All power and signals enter a large robot through two bulkhead connectors at the rear of its base. They need a plate to sit on, which also closes the box behind.

Coordinates from the plate's middle: the connectors stand upright at x = ±70. Each has a flange of 44 x 140 mm, an insert of 34 x 110 that passes through the plate, and four M4 screws at ±16 and ±65 from its own centre. The flange is 4 mm thick and the screws are 8 long. The box's face is 370 x 190 with 14 mm corners, has eight M6 threads at x = ±58 and ±174, y = ±84, and carries a soft rubber gasket. Heavy cables hang on the connectors and get pulled. IP54, 200 a year.

Thickness comes first. The M4 screws reach 4 mm beyond the connector's flange, and nobody can hold nuts inside the closed box, so the plate itself must carry the threads. Five millimetres of S235 take the full 4 mm, nearly six turns. The same thickness keeps the plate flat on its gasket between screws up to 168 mm apart, and stiff when a cable is pulled.

It is laser-cut, with the box's outline. Two windows of 35 x 112 mm give the inserts 0.5 to 1 mm of play on each side, and the connector's flange covers them all round. The M6 holes are 6.6 mm.

The outer edge, which hands meet, gets a 0.5 mm chamfer. The model shows the M4 holes at the thread's full 4 mm; the laser must cut them at 3.3 mm, or no metal is left for the thread. Then the M4 holes are tapped and plugged, and the plate is painted against the wash water.

The plate carries 400 V connectors, but paint and rubber part it from the base, and a damaged core could make it live. So it has an earth stud: an M6 weld stud on its inner face, midway between the connectors. Its 16 mm take a cable lug, a toothed washer and a nut, about 8 mm together, with thread to spare. It is welded on before painting and masked with a 14 mm ring round it, so that the lug lies on bare steel, in contact grease.

The stud earths nothing without its wire, which is asked of the cabling's designer: 10 mm², 150 mm long, to the protective earth terminal of the power connector. Both its ends sit on this plate, so it is fitted on the bench and stays on when the box is opened.

The model, in FreeCAD:

```python
"""Connector plate."""

import FreeCAD as App
import Part
from FreeCAD import Vector

CLEARANCE = {3: 3.4, 4: 4.5, 5: 5.5, 6: 6.6, 8: 9, 10: 11, 12: 13.5, 16: 17.5}
EDGE_BREAK = 0.5


def grid(u, v):
    return [(u, v), (-u, v), (-u, -v), (u, -v)]


def rectangle(w, h, r, u=0, v=0):
    arcs = [Part.makeCircle(r, Vector(u + du, v + dv, 0), Vector(0, 0, 1), 90 * k, 90 * k + 90)
            for k, (du, dv) in enumerate(grid(w / 2 - r, h / 2 - r))]
    edges = []
    for k, arc in enumerate(arcs):
        after = arcs[(k + 1) % len(arcs)]
        edges += [arc, Part.makeLine(arc.Vertexes[-1].Point, after.Vertexes[0].Point)]
    return Part.Face(Part.Wire(edges))


REAR_BOX = (370, 190)
REAR_CORNER = 14
REAR_SCREWS = grid(174, 84) + grid(58, 84)
PANEL_THICK = 5
CONNECTORS, CONNECTOR_CUTOUT, CONNECTOR_SCREWS = [(-70, 0), (70, 0)], (35, 112), grid(16, 65)  # size 24 B of EN 175301-801
EARTH_STUD = (6, 16)  # thread and length of the weld stud on the inner face; it and a 14 mm ring round it stay unpainted


def panel(size, corner, screws, thick, windows=(), holes=()):
    up = Vector(0, 0, thick)
    cutters = [window.extrude(up) for window in windows]
    for d, points in [(CLEARANCE[6], screws), *holes]:
        cutters += [Part.makeCylinder(d / 2, thick, Vector(x, y, 0)) for x, y in points]
    return rectangle(*size, corner).extrude(up).cut(cutters)


CONNECTOR_POINTS = [(x + u, y + v) for x, y in CONNECTORS for u, v in CONNECTOR_SCREWS]

plate = panel(REAR_BOX, REAR_CORNER, REAR_SCREWS, PANEL_THICK, [rectangle(*CONNECTOR_CUTOUT, 2, *at) for at in CONNECTORS], [(4, CONNECTOR_POINTS)])
top = max(plate.Faces, key=lambda f: f.CenterOfMass.z)
plate = plate.makeChamfer(EDGE_BREAK, top.OuterWire.Edges)
stud = Part.makeCylinder(EARTH_STUD[0] / 2, EARTH_STUD[1], Vector(0, 0, -EARTH_STUD[1]))

result = plate.fuse(stud).removeSplitter()
Part.show(result)
```
